For van transport, a drone's folded arms are tied down to its landing legs. Each leg needs one small eye for the cord.

- The leg is a round carbon tube, 30 mm outside, with a 1.5 mm wall. It must not be drilled.
- The cord is 4 mm thick and runs parallel to the leg.
- Pull: 50 N in any direction.
- The eye sits on the leg's inner side and stands out no more than 15 mm, so that it doesn't catch on the payload.
- Hands brush past it.
- Rain, dirt and sunlight.
- 400 a year.

With drilling ruled out, the eye is bonded on. Its back is hollowed to 30.1 mm, so it beds on the tube with a thin, even glue line over about 12 by 14 mm. A straight 50 N pull then puts 0.3 MPa on the bond; peeling under a slanting pull has to be tested.

I print it in PA12, because the part is tiny and a mould would cost more than years of prints. The cord's hole is 4.5 mm and runs along the leg, with its centre 21 mm from the tube's axis. That leaves about 3.7 mm of nylon on every side of the hole, and the eye stands 12 mm off the leg. Its outer corners are rounded to 3 mm in side view, for hands. That alone would leave the outer edges of its two flanks square, and a hand that passes round the leg meets them, so they are rounded to 1 mm.

The model, in CadQuery:

```python
"""Leg cleat."""

import cadquery as cq

LEG_D = 30


def make_leg_cleat():
    cleat = (
        cq.Workplane("XY", origin=(-LEG_D / 2 - 3, 0, 0))
        .box(18, 12, 14)
        .edges("|Y")
        .fillet(3)
        .faces("<Y or >Y")
        .edges()
        .fillet(1)  # hands brush past the flanks
    )
    leg = cq.Workplane("XY").cylinder(30, LEG_D / 2 + 0.05)
    hole = cq.Workplane("XY", origin=(-LEG_D / 2 - 6, 0, -10)).circle(4.5 / 2).extrude(20)
    return cleat.cut(leg).cut(hole)


result = make_leg_cleat()
```
